A plate joins a drone's propeller motor to its support tube and carries the cowl. Datum: the motor's axis; angles from the x axis.

- Motor in front: base 48 mm across, pilot 28 mm across and 2 mm deep, four M4 threads on a 40 mm circle.
- Flange behind: 114 mm outside, 65 mm bore, four M4 threads on a 104 mm circle.
- Cowl: 173 mm inside, four 2.9 mm screws on a 156 mm circle. All three circles start at 45°.
- Leads pass at y ±29 in bushes for 7 mm holes; an M8 sensor sits at radius 65, 315°.
- Cooling air must pass into the flange's bore, and outside the flange.
- Torque 3 N m, 5 at peak; thrust 19 N. The motor's base sheds heat into the plate.
- -60 to 50 °C; four a year.

Heat and a stiff seat for the motor call for metal; weight calls for aluminium. A flat disc of 6061-T6, 172 mm across and 2.5 mm thick, is cut by laser, tumbled and anodised. It is just thicker than the motor's 2 mm pilot, which a 28.2 mm bore centres.

The torque is easily held: 5 N m over four screws at 20 mm radius is 63 N each, and 24 N each at 52 mm. The flange backs the plate from radius 32.5 to 57; outside that it carries only the cowl and the sensor.

Air sets the openings. Two curved slots between radii 25 and 32 lie in the ring between the motor's base and the flange's bore. Four large ones reach from radius 42 to 80: air passes outside the flange's 57 mm radius, and the rest saves weight. Between them run four spokes at least 19 mm wide at 45°, where the flange's and the cowl's screws sit. The sensor's 8.4 mm hole is in one of them.

The model, in FreeCAD:

```python
"""Motor plate."""

import math
import FreeCAD as App
import Part
from FreeCAD import Vector

INDEX_R = 65
INDEX_ANGLE = 315
INDEX_SENSOR = (8, -10, 46)
PLATE_R, PLATE_T, COWL_SCREW_R = 86, 2.5, 78
FLANGE_PCD = 104
MOTOR_PCD = 40
PILOT_D = 28
LEAD_R = 29
TUBE_AIR = (28.5, 7, 26)  # slots that lead air into the flange's bore: radius, width, half angle


def sin(degrees):
    return math.sin(math.radians(degrees))


def cos(degrees):
    return math.cos(math.radians(degrees))


def polar(radius, degrees):
    return Vector(radius * cos(degrees), radius * sin(degrees), 0)


def plate(face, thickness):
    return face.translated(Vector(0, 0, -thickness / 2)).extrude(Vector(0, 0, thickness))


def on_circle(diameter, count=4, start=45):
    return [polar(diameter / 2, start + 360 * k / count) for k in range(count)]


def disc(radius, centre=Vector(0, 0, 0)):
    return Part.Face(Part.Wire(Part.Circle(centre, Vector(0, 0, 1), radius).toShape()))


def arc_slot(radius, width, angle, half_angle):
    """Slot with round ends along an arc about the origin."""
    a, b = angle - half_angle, angle + half_angle
    inner, outer = radius - width / 2, radius + width / 2
    start_tip = polar(radius, a) + polar(width / 2, a - 90)
    end_tip = polar(radius, b) + polar(width / 2, b + 90)
    arcs = [
        Part.Arc(polar(outer, a), polar(outer, angle), polar(outer, b)),
        Part.Arc(polar(outer, b), end_tip, polar(inner, b)),
        Part.Arc(polar(inner, b), polar(inner, angle), polar(inner, a)),
        Part.Arc(polar(inner, a), start_tip, polar(outer, a)),
    ]
    return Part.Face(Part.Wire([arc.toShape() for arc in arcs]))


openings = [disc(PILOT_D / 2 + 0.1)]
for circle, d in ((MOTOR_PCD, 4.5), (FLANGE_PCD, 4.5), (2 * COWL_SCREW_R, 3.4)):
    openings += [disc(d / 2, p) for p in on_circle(circle)]
for y in (LEAD_R, -LEAD_R):
    openings.append(disc(3.5, Vector(0, y, 0)))
openings.append(disc(INDEX_SENSOR[0] / 2 + 0.2, polar(INDEX_R, INDEX_ANGLE)))
for a in (0, 180):
    openings.append(arc_slot(TUBE_AIR[0], TUBE_AIR[1], a, TUBE_AIR[2]))
for a in (0, 90, 180, 270):
    openings.append(arc_slot(61, 38, a, 17))  # cooling air

result = plate(disc(PLATE_R), PLATE_T).cut([plate(face, PLATE_T) for face in openings])
Part.show(result)
```
